Needed: four a year of an arm that stands out from a robot's front wall, under the deck of its sliding bumper.

Datum: the wall's outer face, at the height of the deck's underside, on the arm's centre plane.

- The deck rests on the arm and slides 18 mm either way along it.
- A guide bar under the deck runs along one flank, 6.5 mm from the centre plane, with 0.5 mm of play. It is 15 mm deep and lies 27 to 87 mm from the wall in mid-position.
- The bumper's hoop must be stopped after 18 mm. In mid-position its inner face is 168 mm from the wall.
- The wall has two 6.6 mm holes, 15 and 61 mm below the datum.
- The bumper's lower plate lies 92 mm below the deck.
- An adult may stand on the deck: 800 N at the tip.
- Wet, gritty surroundings.

The guide bar fixes the arm's thickness: a face 6.5 mm out with 0.5 mm of play means a plate 12 mm thick. The hoop fixes its length at 168 - 18 = 150 mm. So the arm is cut by laser from 12 mm aluminium 6061 and stands on edge, where it is stiffest.

The foot is cut 1 mm long and then milled to length, square to the flanks within 0.03 mm. It is only 12 mm wide, and a laser easily leaves it 0.1 mm out of square in plate this thick. With the bumper out, the guide bar reaches 87 + 18 = 105 mm from the wall, where that would put the arm 0.1 × 105 / 12 = 0.9 mm aside and jam the bar. Milled, it strays by 0.3 mm at most. The M6 screws have another 0.3 mm of room to each side in their 6.6 mm holes, and the two together would use up the 0.5 mm of play. So the arm is set by caliper to within 0.1 mm of its place while the screws are tightened, which leaves it at most 0.3 + 0.1 = 0.4 mm aside.

It is 76 mm deep at the wall and tapers to 24 mm at the tip. With 800 N at the tip the root carries 120 N m, and 12 × 76² / 6 = 11,550 mm³ keeps that to 10 MPa. The taper stays below that all the way.

Two M6 threads, 18 mm deep, are tapped into the foot. The upper one lies 61 mm above the arm's lower edge, so it pulls with at most 120 / 0.061 = 2.0 kN. The top edge is straight, for the deck to slide on, and the tip's corners are rounded to 3 mm.

The model, in build123d:

```python
"""Front bearer."""

from functools import cache
from math import sqrt
from build123d import *

wall_t = 5
chassis_y = 385
bumper_front = 622
bumper_rear = 560
bumper_arc = 565
foam_w = 40
deck_z = 201
switch_t = 4
hoop_t = 5
hoop_inset = foam_w + switch_t
bumper_travel = 18
bearer_x, bearer_t, bearer_h, bearer_tip, bearer_screw_z, bearer_thread = 136, 12, 76, 24, (140, 186), 18
PITCH = {2: 0.4, 2.5: 0.45, 3: 0.5, 4: 0.7, 5: 0.8, 6: 1, 8: 1.25}
Y = Vector(0, 1, 0)
HERE = Location()


def at(x, y, z, out):
    """A place whose z axis points along out."""
    return Location(Plane(origin=(x, y, z), z_dir=out))


def within(frames, places):
    return [frame * place for frame in frames for place in places]


hoop_r = bumper_arc - hoop_inset - hoop_t  # inside
bearer_l = [round(reach - bumper_arc + sqrt(hoop_r ** 2 - (bearer_x + bearer_t / 2) ** 2) - bumper_travel - chassis_y) for reach in (bumper_rear, bumper_front)]
bearer_bolts = [at(0, -wall_t, z - deck_z, -Y) for z in bearer_screw_z]


def tapped(places, d, depth=16, home=HERE):
    """Metric threads; the core hole runs three pitches further."""
    core, bottom = (d - PITCH[d]) / 2, depth + 3 * PITCH[d]
    tool = turned((0, 0), (d / 2, 0), (d / 2, -depth), (core, -depth), (core, -bottom), (0, -bottom - 0.6 * core))
    with Locations([home.inverse() * place for place in places]):
        add(tool, mode=Mode.SUBTRACT)


def turned(*profile):
    """A profile of (radius, height) points revolved about z."""
    with BuildPart() as body:
        with BuildSketch(Plane.XZ):
            with BuildLine():
                Polyline(*profile, close=True)
            make_face()
        revolve()
    return body.part


def outline(*corners):
    """A closed outline through (u, v) or (u, v, radius) corners."""
    with BuildSketch() as shape:
        with BuildLine():
            Polyline(*[corner[:2] for corner in corners], close=True)
        make_face()
        for u, v, r in (corner for corner in corners if len(corner) == 3):
            fillet(shape.vertices().sort_by_distance((u, v, 0))[0], r)
    sheet = shape.sketch.face()
    return sheet if sheet.normal_at().Z > 0 else -sheet


def bearer(length):
    """It carries a foot on the deck, its flank guides the bumper, and its tip stops the hoop."""
    with BuildPart() as arm:
        with BuildSketch(Plane.YZ):
            add(outline((0, 0), (length, 0, 3), (length, -bearer_tip, 3), (bearer_thread + 12, -bearer_h, 10), (0, -bearer_h)))
        extrude(amount=bearer_t / 2, both=True)
        tapped(within(bearer_bolts, [Pos(0, 0, -wall_t)]), 6, bearer_thread)
    return arm.part


@cache
def make_front_bearer():
    return bearer(bearer_l[1])


result = make_front_bearer()
```
